We need a round trim piece for the top of a robot vacuum. It carries a decorative film, 76.5 mm across and 0.5 mm thick, which must lie flush and be protected at its edge. It also hides a moulding scar on the top plate, 30 mm behind the trim's centre.

The plate is flat ABS, 2.5 mm thick, with three 3.3 mm holes on a 25 mm radius round the same centre, one straight ahead and the others at 120°. Nothing may come out below the plate. There is flat room 100 mm across, and up to 2.5 mm of height before furniture clearance suffers. It sees no load beyond wiping, knocks and sofa fabric dragging over it. Make 200,000 a year.

The piece has to locate itself, cover the scar and frame the film. I mould it in ABS, like the plate, so both expand alike and one adhesive suits both.

It is a disc 85 mm across and 1.5 mm high, which reaches 12.5 mm past the scar's middle. A recess 76.8 mm across and 0.5 mm deep takes the film with 0.15 mm all round, and leaves a 1 mm floor under it. The raised border is about 4 mm wide and keeps fabric from lifting the film's edge. The outside leans in by 5° and its top edge is rounded by 0.4 mm, so cloth slides over.

Three pegs, 3 mm thick and 2 mm long, drop into the holes and end 0.5 mm short of the plate's underside. They only locate; adhesive holds. A two-plate mould with an edge gate is enough.

CAD program (CadQuery, mm):

```python
"""Disc ring. +y is forward and z is up; z = 0 is the floor under the robot's middle.
The plate's top lies at z = 77.5, and the trim's centre at x = 0, y = 39."""

import math
import cadquery as cq

DRAFT = 1
Z_TOP = 77.5
DISC_Y, DISC_D, DISC_FACE_D, DISC_H, DISC_FILM = 39, 85, 76.5, 1.5, 0.5
DISC_PEG_R = 25


def lean(height, angle=DRAFT):
    return height * math.tan(math.radians(angle))


ring = (
    cq.Workplane("XY", origin=(0, DISC_Y, Z_TOP))
    .circle(DISC_D / 2)
    .extrude(DISC_H, taper=5)
    .edges(">Z")
    .fillet(0.4)
)

face_recess = (
    cq.Workplane("XY", origin=(0, DISC_Y, Z_TOP + DISC_H - DISC_FILM))
    .circle((DISC_FACE_D + 0.3) / 2)
    .extrude(DISC_FILM)
)

peg = cq.Solid.makeCone(3 / 2, 3 / 2 - lean(2), 2, dir=cq.Vector(0, 0, -1))
disc_pegs = (
    cq.Workplane("XY", origin=(0, DISC_Y, Z_TOP))
    .polarArray(DISC_PEG_R, 90, 360, 3)
    .eachpoint(lambda loc: peg.moved(loc), useLocalCoordinates=True)
)

result = ring.cut(face_recess).union(disc_pegs)
```
